- Lets a sinking, turning shaft work a microswitch, and bears the shaft's thrust at the end.
- Datum: x 0 on the shaft axis; z 0 is the face of the lever's mount.
- Mount: 6.5 mm boss at x 54 for a 2.9 mm screw; 2.5 mm peg at x 61, 2.4 high.
- Shaft: flat steel tip, 4 mm across, at z 2.9 at rest. It sinks 3 mm, turning at 64 rpm either way.
- Stop: fixed, 9 mm across, at z −3.1 on the axis. It must take 150 N; the switch must not.
- Switch: case top at z −4, from x −41 to −13. Button at x −18, top at z −1.2, travel 2.2; closes after 0.8 to 1.6.
- Walls: 4.5 mm from the centre line on one side, motor 8 mm on the other; end wall at x −25.8; ceiling z 5.1.
- Greased; the lever must return by itself. 200,000 a year.

One acetal moulding does the work of hinge, thrust bearing and switch spring. Acetal slides well on steel and bends repeatedly without cracking.

The hinge is a strip 1 mm thick and 10 mm long, centred at x 40. The tip's 3 mm stroke turns it by 3 / 42 = 0.071 rad, a strain of 0.071 × 1 / (2 × 10) = 0.4%.

The pad on the axis is 3 mm thick and moulded at that same angle, so it lies level when it lands on the stop. There the tip presses with 150 / 12.6 = 12 MPa.

Beyond the pad a 1.4 mm leaf runs over the button. It starts 1.2 mm clear of it, so the switch is open at rest. A 0.8 mm heel at its end then meets the switch's case, and the leaf bends for the rest of the stroke. The press itself goes into the stop. Width is 8 mm, inside the wall.

The part in CadQuery (millimetres):

```python
"""Switch lever."""

import cadquery as cq

CLEAR_D = 3.2
STROKE = 3
LEVER_W, LEVER_SCREW_X, PEG_X, PEG_D = 8, 54, 61, 2.5
HINGE_X, HINGE_L, HINGE_T = 40, 10, 1  # the lever bends here
PAD_L = 8
PAD_T = 3
TIP_D = 4
LEAF_T = 1.4
HEEL_X = -23.5
HEEL_H = 0.8
LEVER_SLOPE = STROKE / (HINGE_X + TIP_D / 2)
LEVER_T = PAD_T - PAD_L * LEVER_SLOPE

pad, end, near, far = PAD_L / 2, PEG_X + 3, HINGE_X - HINGE_L / 2, HINGE_X + HINGE_L / 2
under = [(HEEL_X - 1, -HEEL_H), (HEEL_X + 1, -HEEL_H), (HEEL_X + 1.5, 0), (-pad, 0), (pad, LEVER_T - PAD_T), (pad + 2, 0), (end, 0)]
over = [(end, LEVER_T), (far + 0.5, LEVER_T), (far, HINGE_T), (near, HINGE_T), (near - 0.5, LEVER_T), (pad, LEVER_T), (-pad, PAD_T),
        (-pad - 0.5, LEAF_T), (HEEL_X - 1, LEAF_T)]
lever = cq.Workplane("XZ").polyline(under + over).close().extrude(LEVER_W / 2, both=True)
for x, z in ((far, HINGE_T), (near, HINGE_T), (-pad - 0.5, LEAF_T)):
    lever = lever.edges(cq.selectors.NearestToPointSelector((x, 0, z))).fillet(0.8)
for x, d in ((LEVER_SCREW_X, CLEAR_D), (PEG_X, PEG_D + 0.2)):
    lever = lever.cut(cq.Workplane("XY").moveTo(x, 0).circle(d / 2).extrude(PAD_T, both=True))

result = lever
```
